This base carries the shoulder of an indoor SCARA robot arm, 1,000 a year; measure from the shoulder's axis at table level, x to the rear. The table has four M8 threads on 150 x 150 mm, centred at x = 33, and holes for 6 mm dowels at x = -26 and 92, y = ±75. The top, at z = 166, takes a Ø90 spigot with twelve M4 screws and a 4 mm dowel on Ø102, and a 60 mm square motor hangs inside down to z = 64. A 116 x 80 mm connector plate closes the rear at x = 135, centred at z = 114, on eight M4 screws; a plate on four M4 screws closes the underside. Inside, an M4 screw from below holds an earth lug at x = 87, z = 12. At z = 153 stand an M32 x 1.5 conduit fitting, at x = 105, and two M12 stop screws, at x = 72, y = ±41. The arm brings 178 N m of drive torque, about 140 N m of tilting, and blows of about 45 kN on one stop screw.

The base must hold a motor and wiring, stand stiffly and take a blow high up at the rear. I cast it in A356 in a gravity die, which repays its tooling at 1,000 a year. The die parts on the middle plane, so the faces that run along its pull, such as the box's top, lean 1°.

Inside, the room is wider than its rear window, 102 against 96, and reaches 25 further back than its opening in the foot, so a steel core could not be drawn; a sand core forms it and leaves through foot, top and window. Walls are 10 thick and the frame round the rear window 13. The deck is 15, so that the blind M4 threads, 9.5 deep, don't break through.

In plan the column is round in front and flat-sided behind, where the cable box overhangs the waist below it by 28. The stops stand in Ø44 bosses that run into the side walls, 40 deep. M12 screws there would be too weak: the arm meets a stop 8 above its spot face, so 45 kN would tip a screw with 360 N m, and its head's rim would press 40 kN into half its ring, 70 mm². That is 570 MPa, where A356 bears about 300 even in T6. So I ask the stop screws' designer for two hardened steel pins instead, each Ø24 for the 40 that is pressed into its boss and turned to the head's Ø18 for the 12 above the face. The blow bends that neck to 630 MPa, so the pins need about 40 HRC. The casting then bears 245 MPa at most, and is heat-treated to T6 before it is machined. These bosses reach down to z = 113, so I ask the wiring's designer to lead the shoulder motor's cables, which now run at z = 116 and 125, under them at z = 109, and the leads of the backup cell and of the shoulder encoder's backup, which cross there, under those cables at z = 104. The recess for the bottom plate takes 2 of the wall and leaves 8 standing on the table all round. Cut edges that hands meet are broken 0.4. On the rear face that goes all round, since breaking only its straight sides and top would leave the lower edge, under the overhang, and the rounded corners sharp.

CAD program (build123d, mm):

```python
"""Base."""

import functools
import math
from build123d import *

def sin(angle):
    return math.sin(math.radians(angle))


def cos(angle):
    return math.cos(math.radians(angle))


def tan(angle):
    return math.tan(math.radians(angle))


def bolt_circle(count, diameter, start=0, x=0):
    return [(x + diameter / 2 * cos(start + k * 360 / count), diameter / 2 * sin(start + k * 360 / count)) for k in range(count)]


def both_sides(*spots):
    return [(x, side * y) for x, y in spots for side in (1, -1)]


SHOULDER_RANGE = 132
OVERTRAVEL = 1.5
LEAD_IN = 0.5
EDGE_BREAK = 0.4  # chamfer of the cut edges that a hand meets
PITCH = {3: 0.5, 4: 0.7, 5: 0.8, 10: 1.5, 12: 1.75, 32: 1.5}
CLEARANCE = {3: 3.4, 4: 4.5, 5: 5.5, 8: 9}
THREAD_DEPTH = {3: 7, 4: 9.5, 5: 9.5, 12: 23}
DOWEL_DEEP = 6
ZERO_PIN, ZERO_DEEP = 3, 5  # at a joint's zero a gauge pin 3 x 10 is laid from the side into a notch of each of its castings, on the far side
DRILL_POINT = 140
STOCK, CAST_FILLET, BOSS_FILLET = 2, 2, 1.5  # left on the machined faces of castings; their small inside corners, and those round bosses
WAVE_25 = dict(outer=110, ring=20, wide=34, spline=85, cup=62, pilot=88, ring_circle=102, out_circle=77, screw=4, in_seal=91, out_seal=66, ratio=81)
RING_SCREWS = 12
COLUMN_R, COLUMN_TOP, BOX_TOP = 61, 166, 154
BOX_REAR, WAIST_REAR, BOX_UNDER, WAIST_TOP = 135, 107, 74, 56
FOOT_FRONT, FOOT_REAR, FOOT_HALF, FOOT_THICK, FOOT_CORNER, FOOT_FILLET = -63, 133, 86, 8, 6, 6
FOOT_PATTERN, FOOT_CENTRE, DOWEL_INSET, FOOT_DOWEL = 150, 33, 16, 6
FOOT_HOLES = both_sides(*((FOOT_CENTRE + s * FOOT_PATTERN / 2, FOOT_PATTERN / 2) for s in (-1, 1)))
FOOT_DOWELS = both_sides(*((FOOT_CENTRE + s * (FOOT_PATTERN / 2 - DOWEL_INSET), FOOT_PATTERN / 2) for s in (-1, 1)))
BASE_DRAFT, BASE_EDGE = 1, 4
BASE_WALL, BASE_DECK, REAR_FRAME, BASE_BORE = 10, 15, 13, 90
WINDOW = (96, 58, 6)  # behind the rear plate: width, height, corner
REAR_MID = (BOX_TOP + BOX_UNDER) / 2
BOTTOM_RECESS = 5
BOTTOM_LEDGE, BOTTOM_CORNER = 2, 9  # the recess takes so little of the wall, which stands on the table all round
BOTTOM_SCREWS, BOTTOM_LUG = both_sides((-32, 32), (75, 45)), (12, 18)  # the lugs' width and height
BASE_EARTH, EARTH_SEAT, EARTH_SPOT, EARTH_BOSS = (87, 0), 12, 18, (14, 16)  # the boss's width and height
CONDUIT_X = 105
CONDUIT_THREAD = 32
# Each stop is a hardened pin, pressed so deep into its boss and turned down to its neck above the spot face; the casting is A356-T6 to bear its blow
STOP_R, STOP_NECK, STOP_PIN, STOP_SPOT, STOP_BOSS, STOP_DEEP = 83, 18, 24, 28, 44, 40
SPOT_Z = BOX_TOP - 1  # the spot faces for the conduit and the stop pins
LINK_BUFFER = dict(screw=12, long=20, sunk=0, sleeve=30, high=11)


def stop_spots(radius, limit, stop_d, buffer):
    """Two places, from +X, that what lies along -X meets just beyond its limit."""
    angle = 180 - limit - OVERTRAVEL - 2 * math.degrees(math.asin((stop_d + buffer["sleeve"]) / 4 / radius))
    return both_sides((radius * cos(angle), radius * sin(angle)))


BASE_STOPS = stop_spots(STOP_R, SHOULDER_RANGE, STOP_NECK, LINK_BUFFER)
PLUG_U = -21.5
PLUG_HOLES = (32, 70)
PLUG_SCREWS = both_sides(*((PLUG_U + s * PLUG_HOLES[0] / 2, PLUG_HOLES[1] / 2) for s in (-1, 1)))
REAR_SCREWS = both_sides((-53, PLUG_HOLES[1] / 2), (53, PLUG_HOLES[1] / 2))
UP = (Align.CENTER, Align.CENTER, Align.MIN)
DOWN = (Align.CENTER, Align.CENTER, Align.MAX)
FLIP = Rot(180, 0, 0)
CUT = Mode.SUBTRACT
REAR_PLANE = Plane((BOX_REAR, 0, REAR_MID), x_dir=(0, 1, 0), z_dir=(1, 0, 0))


def chamfered(corners):
    """Corners (diameter, z) or (diameter, z, chamfer) as points (radius, z)."""
    points = []
    for k, corner in enumerate(corners):
        here = Vector(corner[0] / 2, corner[1])
        if len(corner) == 2:
            points.append(here)
        else:
            points += [here + (Vector(c[0] / 2, c[1]) - here).normalized() * corner[2] for c in (corners[k - 1], corners[(k + 1) % len(corners)])]
    return [(round(p.X, 4), round(p.Y, 4)) for p in points]


def half_section(corners):
    with BuildSketch(Plane.XZ, mode=Mode.PRIVATE) as section:
        with BuildLine():
            Polyline(*chamfered(corners), close=True)
        make_face()
    return section.sketch


def turned(corners):
    with BuildPart(mode=Mode.PRIVATE) as body:
        revolve(half_section(corners), Axis.Z)
    return body.part


def core_size(d):
    return round(d - PITCH[d], 1)


def drill_depth(d, depth):
    """How deep the full diameter of the tap drill goes under a thread of that depth."""
    return depth + 2 * PITCH[d]


def tapped(d, depth=None):
    """A blind tapped hole from z = 0 downward."""
    depth, core = depth or THREAD_DEPTH[d], core_size(d)
    full = drill_depth(d, depth)
    return turned([(0, 0), (d, 0), (d, -depth), (core, -depth), (core, -full), (0, -full - core / 2 / tan(DRILL_POINT / 2))])


def reamed(d):
    """A blind hole for a dowel from z = 0 downward, with the end of its drill beyond."""
    core, full = d - 0.2, DOWEL_DEEP + 1
    return turned([(0, 0), (d, 0), (d, -DOWEL_DEEP), (core, -DOWEL_DEEP), (core, -full), (0, -full - core / 2 / tan(DRILL_POINT / 2))])


def zero_notch():
    """For the gauge pin on the Z axis, from z = 0 downward; its flanks run straight out toward +Y."""
    with BuildPart(mode=Mode.PRIVATE) as notch:
        with BuildSketch():
            SlotCenterPoint((0, ZERO_PIN / 2), (0, 0), ZERO_PIN)
        extrude(amount=-ZERO_DEEP)
    return notch.part


def seat(d, depth):
    """A bored seat from z = 0 downward, with its lead-in."""
    return turned([(0, 0), (d + 2 * LEAD_IN, 0), (d, -LEAD_IN), (d, -depth), (0, -depth)])


def broken_mouth(d):
    """The chamfer of a hole's mouth at z = 0; it runs on upward, through a face that leans."""
    return turned([(0, -EDGE_BREAK), (d, -EDGE_BREAK), (d + 4 * EDGE_BREAK, EDGE_BREAK), (0, EDGE_BREAK)])


def on(z, spots, turn=Rot()):
    return [Pos(x, y, z) * turn for x, y in spots]


def base_plan(half, rear):
    with BuildSketch(mode=Mode.PRIVATE) as plan:
        with BuildLine():
            ThreePointArc((0, half), (-half, 0), (0, -half))
            Polyline((0, -half), (rear, -half), (rear, half), (0, half))
        make_face()
    return plan.sketch


@functools.cache
def base_form():
    """The outside as cast. The die parts on the middle plane, so each face along Y leans by the draft."""
    lean, foot_lean = COLUMN_R * tan(BASE_DRAFT), FOOT_HALF * tan(BASE_DRAFT)
    rear = BOX_REAR + STOCK + lean
    with BuildPart(mode=Mode.PRIVATE) as body:
        with BuildSketch(Plane.XZ) as side:
            Polygon((-2 * COLUMN_R, -STOCK), (WAIST_REAR + lean, -STOCK), (WAIST_REAR + lean, WAIST_TOP - lean), (rear, BOX_UNDER - lean),
                    (rear, BOX_TOP + lean), (-2 * COLUMN_R, BOX_TOP + lean), align=None)
            fillet([v for v in side.vertices() if abs(v.X - WAIST_REAR - lean) < 0.01 and v.Y + v.Z > 0], BASE_EDGE)
        extrude(amount=COLUMN_R, taper=BASE_DRAFT)
        fillet([e for e in body.faces().sort_by(Axis.Y)[0].edges() if -COLUMN_R < e.center().X < BOX_REAR and e.center().Z > 0], BASE_EDGE)
        extrude(base_plan(COLUMN_R, 2 * BOX_REAR), 2 * COLUMN_TOP, both=True, mode=Mode.INTERSECT)
    with BuildPart(mode=Mode.PRIVATE) as column:
        with BuildSketch(Plane.XZ):
            with Locations((0, BOX_TOP - 3 * BASE_EDGE)):
                Rectangle(3 * COLUMN_R, COLUMN_TOP + STOCK + lean - BOX_TOP + 3 * BASE_EDGE, align=(Align.CENTER, Align.MIN))
        extrude(amount=COLUMN_R + 1, taper=BASE_DRAFT)
        Cylinder(COLUMN_R, 3 * COLUMN_TOP, mode=Mode.INTERSECT)
    with BuildPart(mode=Mode.PRIVATE) as form:
        with BuildSketch(Plane.XZ):
            with Locations((FOOT_CENTRE, -STOCK - foot_lean)):
                Rectangle(2 * FOOT_PATTERN, FOOT_THICK + STOCK + 2 * foot_lean, align=(Align.CENTER, Align.MIN))
        extrude(amount=FOOT_HALF + 1, taper=BASE_DRAFT)
        add(body.part)
        fillet([e for e in form.edges() if FOOT_THICK < e.center().Z < FOOT_THICK + foot_lean + 0.1 and -COLUMN_R - 1 < e.center().Y < -1 and -COLUMN_R - 1 < e.center().X < BOX_REAR], FOOT_FILLET)
        with BuildSketch():
            Rectangle(4 * FOOT_PATTERN, 4 * FOOT_PATTERN)
            with BuildSketch(mode=CUT) as foot:
                Polygon((FOOT_FRONT - foot_lean, 0), (FOOT_FRONT, -FOOT_HALF), (FOOT_REAR, -FOOT_HALF), (FOOT_REAR + foot_lean, 0), (FOOT_CENTRE, FOOT_HALF), align=None)
                fillet(foot.vertices().group_by(Axis.Y)[0], FOOT_CORNER)
        extrude(amount=3 * FOOT_THICK, both=True, mode=CUT)
        add(column.part)
        mirror(about=Plane.XZ)
        fillet([e for e in form.edges() if 0 < e.center().X < COLUMN_R and BOX_TOP < e.center().Z < BOX_TOP + lean and 1 < abs(e.center().Y) < COLUMN_R - BASE_EDGE], CAST_FILLET)
    return form.part


@functools.cache
def base_room():
    """The sand core, with its prints through foot, top and rear window."""
    half, roof, prints = COLUMN_R - BASE_WALL, BOX_TOP - BASE_WALL, 25
    with BuildPart(mode=Mode.PRIVATE) as room:
        with BuildSketch(Plane.XZ) as side:
            Polygon((-COLUMN_R, -prints), (WAIST_REAR - BASE_WALL, -prints), (WAIST_REAR - BASE_WALL, WAIST_TOP + BASE_WALL / 2), (BOX_REAR - REAR_FRAME, BOX_UNDER + 3),
                    (BOX_REAR - REAR_FRAME, roof), (-COLUMN_R, roof), align=None)
            fillet(side.vertices().group_by(Axis.X)[-1].sort_by(Axis.Y)[0], 2 * BASE_EDGE)
        extrude(amount=half, both=True)
        fillet([e for e in room.edges() if abs(e.center().Y) > half - 1 and e.center().X > 0 and e.center().Z > 0], BASE_EDGE)
        extrude(base_plan(half, 2 * BOX_REAR), 2 * COLUMN_TOP, both=True, mode=Mode.INTERSECT)
        Cylinder(half, COLUMN_TOP - BASE_DECK, align=UP)
        fillet(room.edges().group_by(Axis.Z)[-1], BASE_EDGE)
        Cylinder(BASE_BORE / 2 - STOCK, COLUMN_TOP + prints, align=UP)
        with BuildSketch(REAR_PLANE):
            RectangleRounded(*WINDOW)
        extrude(amount=prints, both=True)
        with BuildSketch(Plane.XY.offset(BOTTOM_RECESS - STOCK)):
            for x, y in BOTTOM_SCREWS:
                SlotCenterPoint(Vector(x, y) + Vector(min(x, 0), y).normalized() * BASE_WALL, (x, y), BOTTOM_LUG[0])
        extrude(amount=BOTTOM_LUG[1], mode=CUT)
        fillet([e for e in room.edges(Select.NEW) if e.center().Z > BOTTOM_RECESS], BOSS_FILLET)
        with BuildSketch(Plane.XY.offset(SPOT_Z - STOP_DEEP)):
            for x, y in BASE_STOPS:
                SlotCenterPoint((x, math.copysign(2 * COLUMN_R, y)), (x, y), STOP_BOSS)
        extrude(amount=STOP_DEEP, mode=CUT)
        fillet(room.edges(Select.NEW), BOSS_FILLET)
        with BuildSketch(Plane.XY.offset(EARTH_SEAT - STOCK)):
            SlotCenterPoint((WAIST_REAR, BASE_EARTH[1]), BASE_EARTH, EARTH_BOSS[0])
        extrude(amount=EARTH_BOSS[1] + STOCK, mode=CUT)
        fillet([e for e in room.edges() if abs(e.center().X - WAIST_REAR + BASE_WALL) < 0.01 and abs(e.center().Y) < EARTH_BOSS[0] and 0 < e.center().Z < WAIST_TOP], BOSS_FILLET)
    return room.part


def bottom_outline(inset=0):
    wall = BASE_WALL - BOTTOM_LEDGE + inset
    with BuildSketch(mode=Mode.PRIVATE) as outline:
        add(base_plan(COLUMN_R - wall, WAIST_REAR - wall))
        fillet(outline.vertices().group_by(Axis.X)[-1], BOTTOM_CORNER - inset)
    return outline.sketch


SHOULDER_RING_HOLES = bolt_circle(RING_SCREWS, WAVE_25["ring_circle"], 15)
SHOULDER_RING_DOWEL = bolt_circle(1, WAVE_25["ring_circle"])
SHOULDER_ZERO = [(0, COLUMN_R - 1)]
CONDUIT_SPOT, REAR_THREAD = 46, 9


def box_top(y):
    return BOX_TOP + (COLUMN_R - abs(y)) * tan(BASE_DRAFT)


FOOT_TOP = FOOT_THICK + (FOOT_HALF - FOOT_PATTERN / 2) * tan(BASE_DRAFT)  # at its holes
FOOT_MOUTHS = [(CLEARANCE[8], FOOT_HOLES), (FOOT_DOWEL, FOOT_DOWELS)]
SPOT_RIMS = [(CONDUIT_SPOT, Vector(CONDUIT_X, 0, box_top(CONDUIT_SPOT / 4))), *((STOP_SPOT, Vector(x, y, box_top(y))) for x, y in BASE_STOPS)]

def box_under(y):
    """The height of the overhang's lower edge, at the rear face."""
    lean, rise = COLUMN_R * tan(BASE_DRAFT), (BOX_UNDER - WAIST_TOP) / (BOX_REAR + STOCK - WAIST_REAR)
    return BOX_UNDER - lean - (STOCK + lean) * rise + abs(y) * tan(BASE_DRAFT) * math.hypot(1, rise)


def rear_outline(grow):
    """The rear face's outline, so much larger all round; its corners are a little rounder, so that the bevel misses none."""
    half = COLUMN_R + grow
    low, high = box_under(half) - grow, box_top(half) + grow
    corners = [(half, low), (half, high), (0, box_top(0) + grow), (-half, high), (-half, low), (0, box_under(0) - grow)]
    with BuildSketch(mode=Mode.PRIVATE) as outline:
        Polygon(*((y, z - REAR_MID) for y, z in corners), align=None)
        fillet([v for v in outline.vertices() if abs(v.X) > 1], BASE_EDGE + EDGE_BREAK + grow)
    return outline.sketch


def rear_bevel():
    """A frame whose opening narrows toward the rear, and so breaks the rear face's edge all round."""
    with BuildPart(mode=Mode.PRIVATE) as frame:
        with BuildSketch(REAR_PLANE.offset(-4 * EDGE_BREAK)):
            Rectangle(3 * COLUMN_R, 2 * COLUMN_R)
        extrude(amount=5 * EDGE_BREAK)
        for k in (-5, 2):
            with BuildSketch(REAR_PLANE.offset(k * EDGE_BREAK)):
                add(rear_outline(-(k + 1) * EDGE_BREAK))
        loft(ruled=True, mode=CUT)
    return frame.part

with BuildPart() as base:
    add(base_form())
    add(base_room(), mode=CUT)
    split(bisect_by=Plane.XY)
    split(bisect_by=Plane.XY.offset(COLUMN_TOP), keep=Keep.BOTTOM)
    split(bisect_by=REAR_PLANE, keep=Keep.BOTTOM)
    chamfer(base.faces().sort_by(Axis.Z)[-1].outer_wire().edges(), EDGE_BREAK)
    extrude(bottom_outline(), BOTTOM_RECESS, mode=CUT)
    with Locations(*on(BOTTOM_RECESS, BOTTOM_SCREWS, FLIP)):
        add(tapped(4), mode=CUT)
    with Locations(*on(EARTH_SEAT, [BASE_EARTH], FLIP)):
        Cylinder(EARTH_SPOT / 2, STOCK, align=UP, mode=CUT)
        add(tapped(4), mode=CUT)
    with Locations(*FOOT_HOLES):  # for M8
        Cylinder(CLEARANCE[8] / 2, 3 * FOOT_THICK, mode=CUT)
    with Locations(*FOOT_DOWELS):
        Cylinder(FOOT_DOWEL / 2, 3 * FOOT_THICK, mode=CUT)
    chamfer(base.faces().sort_by(Axis.Z)[0].edges(), EDGE_BREAK)
    for d, spots in FOOT_MOUTHS:
        with Locations(*on(FOOT_TOP, spots)):
            add(broken_mouth(d), mode=CUT)
    with Locations((0, 0, COLUMN_TOP)):
        add(seat(BASE_BORE, BASE_DECK + 1), mode=CUT)
    with Locations(*on(COLUMN_TOP, SHOULDER_RING_HOLES)):
        add(tapped(4), mode=CUT)
    with Locations(*on(COLUMN_TOP, SHOULDER_RING_DOWEL)):
        add(reamed(WAVE_25["screw"]), mode=CUT)
    with Locations(*on(COLUMN_TOP, SHOULDER_ZERO)):
        add(zero_notch(), mode=CUT)
    with Locations((CONDUIT_X, 0, SPOT_Z)):
        Cylinder(CONDUIT_SPOT / 2, 2 * STOCK, align=UP, mode=CUT)
        Cylinder(CONDUIT_THREAD / 2, BASE_WALL + 1, align=DOWN, mode=CUT)
    with Locations(*on(SPOT_Z, BASE_STOPS)):
        Cylinder(STOP_SPOT / 2, 2 * STOCK, align=UP, mode=CUT)
        Cylinder(STOP_PIN / 2, STOP_DEEP, align=DOWN, mode=CUT)
    for d, rim in SPOT_RIMS:
        with Locations(rim):
            add(broken_mouth(d), mode=CUT)
    add(rear_bevel(), mode=CUT)
    with Locations(*(REAR_PLANE.location * Pos(*spot) for spot in REAR_SCREWS + PLUG_SCREWS)):
        add(tapped(4, REAR_THREAD), mode=CUT)

result = base.part
```
